This yoke links one servo joint of a small walking robot to the next bracket. Six per robot do that; a seventh stands still as the chest frame, bolted through the same holes.

Datum: the joint's axis, at the middle of the joint's width.

- Drive side: a disc with its face 25.5 mm from the middle and four M3 threads on a 14 mm circle. Its centre screw, head 5.6 mm, is fitted last.
- Other side: a 3 × 8 × 4 mm ball bearing, lying 24.4 to 28.4 mm from the middle, with a 9.5 mm flange 0.9 mm thick at its outer end.
- The near end of the servo's carrier sweeps a 23 mm radius between the two.
- The next bracket bolts on square to the yoke, or in the shins in line with it, by four M3 screws on a 14 mm circle. Their ends may stand 4 mm into the yoke.
- Stall torque 1.27 N m, and falls onto hard floors.
- 2,100 a year.

A disc on one side and a bearing on the other call for two arms and a base. I bend a 25 mm strip of 2 mm 5052-H32 into a U, 51 mm inside and 55 mm outside. The disc then lies against one arm, and the bearing's flange against the outside of the other.

The base sits 32 mm from the axis: 23 mm of sweep, 3 mm of air, 4 mm of screw end and 2 mm of sheet.

At stall the drive arm twists the base. Beside its 3.2 mm spare hole the stress is 3 × 1,270 / (21.8 × 2²) = 44 MPa in shear. Soft 6061 would yield at about 32 MPa; 5052-H32 holds to about 90 MPa.

Both arms have the same 8.02 mm bore, reamed in line after bending. It is a push fit for the bearing on one side and lets the centre screw through on the other. So the yoke fits either way round. A 0.3 mm chamfer outside leads the bearing in. Each arm has one spare hole.

The part in CadQuery (millimetres):

```python
"""Short U. The outside of its base lies on z = 0 and its arms point up; the joint's axis runs along x at z = 32."""

import cadquery as cq

T = 2  # sheet
BEND_R = 2  # inside radius, the least that the sheet bears
STRAP = 25  # width of the strip
BORE = 8  # middle hole of the pattern
SEAT, SEAT_CHAMFER = BORE + 0.02, 0.3  # in a yoke's arm: a push fit for the bearing once it is anodised
PCD = 14  # circle of the pattern's four screws
HOLE = 3.2  # close clearance for M3
SPAN = 55  # over the arms
SHORT_U = 32  # base to axis
SPARE = 18  # spare holes, from the middle of a pattern


def pattern(plane, bore=BORE):
    """The brackets' hole pattern."""
    return plane.circle(bore / 2).polarArray(PCD / 2, 0, 360, 4).circle(HOLE / 2)


# A strip from z = 0 with a round end, as thick as the span
u = (
    cq.Workplane("YZ", origin=(-SPAN / 2, 0, 0))
    .moveTo(-STRAP / 2, 0)
    .lineTo(STRAP / 2, 0)
    .lineTo(STRAP / 2, SHORT_U)
    .threePointArc((0, SHORT_U + STRAP / 2), (-STRAP / 2, SHORT_U))
    .close()
    .extrude(SPAN)
    .edges("|Y and <Z")
    .fillet(BEND_R + T)
)

# The room between the arms
inside = (
    cq.Workplane("XY", origin=(0, 0, T))
    .box(SPAN - 2 * T, 2 * STRAP, SHORT_U + STRAP, centered=(True, True, False))
    .edges("|Y and <Z")
    .fillet(BEND_R)
)

arm_holes = (
    pattern(cq.Workplane("YZ", origin=(-SPAN, 0, SHORT_U)), bore=SEAT)
    .pushPoints([(0, -SPARE)])
    .circle(HOLE / 2)
    .extrude(2 * SPAN)
)

base_holes = (
    pattern(cq.Workplane("XY"))
    .pushPoints([(-SPARE, 0), (SPARE, 0)])
    .circle(HOLE / 2)
    .extrude(T)
)

u = u.cut(inside).cut(arm_holes).cut(base_holes)

# The seats' outer edges: larger than the screw holes, smaller than the round end
result = (
    u.faces("<X or >X")
    .edges("%CIRCLE")
    .edges(cq.selectors.RadiusNthSelector(1))
    .chamfer(SEAT_CHAMFER)
)
```
